- In a drop-out fuse, a hinged plate called the flipper pulls the melted link's tail out of the tube and frees a latch. This part drives it.
- Datum: the flipper's axis, a level pin 12 mm thick, with the flipper armed and its plate taken as level.
- The part sits on the pin between the flipper's ears, 23 mm apart.
- It lifts the plate's underside, 13 mm above the axis, at a point behind the pin. The front end then flips down.
- It pushes forward on a fixed rung, 7 mm thick, centred 13.4 mm ahead and 11 mm below.
- Torque: 2.3 N·m when armed, which loads the fuse element with about 20 N, and 1.2 N·m after a 35 degree flip.
- It may stay armed for years, in rain, at -30 to +40 C.
- 3,000 a year.

Torque has to last through the flip, so the spring must be soft: (2.3 - 1.2) / 35 = 0.031 N·m per degree. It is wound about 75 degrees when armed. That takes 2.8 mm wire with 6.2 turns on a 17 mm mean diameter.

The turns have a 3 mm pitch, 0.2 mm more than the wire, so they don't rub. Over the wire the coil is 21.5 mm long and fits between the ears with 1.5 mm to spare. Its armed bore of 14.2 mm leaves 1.1 mm all round when centred on the pin, and grows as the spring unwinds.

Both legs are straight and 16 mm long. One runs down behind the rung and presses it 11 mm below the axis with 2.3 / 0.011 = 209 N. The other slopes up 12 degrees to the rear, until its end meets the plate. There, 13.5 mm behind the axis, it presses with 2.3 / 0.0135 = 170 N.

The rung thus pushes the coil back and the plate pushes it down, until it bears on the pin. Closing the 1.1 mm gap costs 1.1 / 11 + 1.1 / 13.5 = 0.18 radians, or about 10 degrees of winding. So the spring must be coiled with 85 degrees less turn than drawn, not 75, to reach 2.3 N·m.

The armed wire carries 32 x 2,300 / (π x 2.8³) = 1,070 MPa before the effect of its curve. That calls for hard spring wire, here stainless 301, coiled so that load winds it tighter.

CAD program (build123d, mm):

```python
"""Flipper spring, drawn as armed.

Z runs along the flipper's axis, from the middle of the wire where the coil begins; X points ahead and Y up.
"""

from math import cos, radians, sin
from build123d import *

FLIP_Z = 13
WIRE_D, COIL_R, COIL_PITCH, COILS, SPLAY, SHORT_LEG = 2.8, 8.5, 3, 6, 12, 16
COIL_ANGLE = COILS * 360 + 90 - SPLAY
LONG_LEG = (FLIP_Z - (COIL_R + WIRE_D / 2) * cos(radians(SPLAY))) / sin(radians(SPLAY))


def polar(start, length, angle):
    return start[0] + length * cos(radians(angle)), start[1] + length * sin(radians(angle))


wire = WIRE_D
radius = COIL_R
pitch = COIL_PITCH
angle = COIL_ANGLE
first_leg = SHORT_LEG
last_leg = LONG_LEG

with BuildPart() as part:
    with BuildLine():
        coil = Helix(pitch, pitch * angle / 360, radius)
        leg = Line((radius, -first_leg), coil @ 0)
        Line(coil @ 1, coil @ 1 + polar((0, 0), last_leg, angle + 90))
    with BuildSketch(Plane(leg @ 0, z_dir=leg % 0)):
        Circle(wire / 2)
    sweep()

result = part.part
```
